One of four legs of a folding laundry cart; 100,000 a year of this hand. Sizes are from the pivot, with the cart open.

- Pivot: a 5 mm rivet on which the leg turns. The crossing leg passes 3 mm away.
- The leg's line leans 34.5° from the vertical.
- Crossbars: square to the folding plane, 393 mm up and 393 mm down that line. Their 9.6 mm ends go 4 mm past the leg's axis and carry saddles of 7.3 mm radius that bear inside the far wall. An M5 screw clamps each from outside. With the tip leaning right, bars enter from the near side.
- Above the upper bar (10 mm thick): a 15 mm wide hanging loop, then a 17 mm long cap for a 16 mm round.
- Foot: a castor socket for a 14.6 mm bore, 21.5 mm deep. Its axis is vertical, 248 mm out; its seat is 426.5 mm below the pivot.
- Load: 35 N down at the upper bar.
- Damp rooms.

The cap wants a 16 mm outside, and the socket and saddles a 14.6 mm bore, so this is a 16 x 0.7 mm steel tube. The worst moment is at the pivot: 35 N x 223 mm = 7.8 N·m, or about 65 MPa with the rivet hole counted. Structural steel at 355 MPa carries that easily.

The lean and the vertical socket call for one bend. Its radius is 48 mm, three diameters, which suits a mandrel bender. It leaves 51 mm of straight foot for the socket and the clamp, and keeps the lower bar's hole 25 mm clear of the bend.

The tip ends at 430 mm: bar, loop and cap fill the last 37 mm exactly.

At each bar the near wall has a 9.9 mm hole for the bar and the far wall only 5.5 mm for the screw, so enough of the far wall is left to clamp on the saddle. The rivet hole is 5.3 mm. All these leave room for powder coat, which goes on after piercing in one fixture.

CAD program (CadQuery, mm):

```python
"""Left leg. The origin is on the floor, 478 mm straight below the pivot."""

from math import cos, radians, sin, tan
import cadquery as cq

LEAN = 34.5  # each leg, from the vertical
PIVOT_Z = 478
LEG_D = 16
LEG_WALL = 0.7
LEG_TIP = 430  # pivot to the top end
BEND_R = 3 * LEG_D
FOOT_X = 248
BAR_AT = 393  # pivot to each crossbar
BAR_HOLE = 9.9
SCREW_HOLE = 5.5
RIVET_HOLE = 5.3
FLANGE_T = 2.5
CASTOR_H = 49
LEG_BORE = LEG_D - 2 * LEG_WALL
FOOT_Z = CASTOR_H + FLANGE_T
UP = cq.Vector(sin(radians(LEAN)), 0, cos(radians(LEAN)))
KNEE = FOOT_X / UP.x  # pivot to the bend
BEND_RUN = BEND_R * tan(radians(LEAN / 2))  # bend corner to each end of the arc


def on_leg(up):
    """A point (x, z) on the leg's line, so far up from the pivot; the tip leans to +x."""
    return (UP.x * up, PIVOT_Z + UP.z * up)


path = (
    cq.Workplane("XZ")
    .moveTo(-FOOT_X, FOOT_Z)
    .lineTo(-FOOT_X, on_leg(-KNEE)[1] - BEND_RUN)
    .tangentArcPoint(on_leg(-KNEE + BEND_RUN), relative=False)
    .lineTo(*on_leg(LEG_TIP))
)
leg = (
    cq.Workplane("XY", origin=(-FOOT_X, 0, FOOT_Z))
    .circle(LEG_D / 2)
    .circle(LEG_BORE / 2)
    .sweep(path)
)

for up, d in ((-BAR_AT, SCREW_HOLE), (0, RIVET_HOLE), (BAR_AT, SCREW_HOLE)):
    leg = leg.cut(
        cq.Workplane("XZ").moveTo(*on_leg(up)).circle(d / 2).extrude(LEG_D, both=True)
    )

# the crossbars enter through the -y wall only
leg = leg.cut(
    cq.Workplane("XZ")
    .pushPoints([on_leg(up) for up in (-BAR_AT, BAR_AT)])
    .circle(BAR_HOLE / 2)
    .extrude(LEG_D)
)

result = leg
```
